- Covers the end of a fan's hub after balancing, so that the putty stays clean and in place.
- The hub's end, measured from its axis: flat out to radius 20.8, then rounded off. Twelve pockets, 4 across, lie on a radius of 15; a dimple 8 across is at the centre.
- Fixed metal fins may stand only 2 mm from the hub's end.
- It turns at 2,500 rpm in warm air for years and must not lift at the edge or upset the balance.
- Applied by hand; 40,000 a year.

The pockets reach out to radius 17 and the flat ends at 20.8. A disc of 38 lies between the two: it has 2 mm of glued rim outside the pockets and stops 1.8 short of the rounding, where an edge would start to lift.

Self-adhesive PET film, 0.2 thick, takes the warmth and leaves 1.8 to the fins. It is cut on a steel-rule die, which is enough for a plain round.

The disc weighs about 0.3 g. Stuck on 0.5 off centre by hand, it adds only 0.16 g·mm of unbalance, so it can go on after balancing without a fixture.

The model, in CadQuery:

```python
"""Hub label."""

import cadquery as cq

LABEL_D, LABEL_T = 38, 0.2  # covers dimple and pockets

label = cq.Workplane("XY").circle(LABEL_D / 2).extrude(LABEL_T)

result = label
```
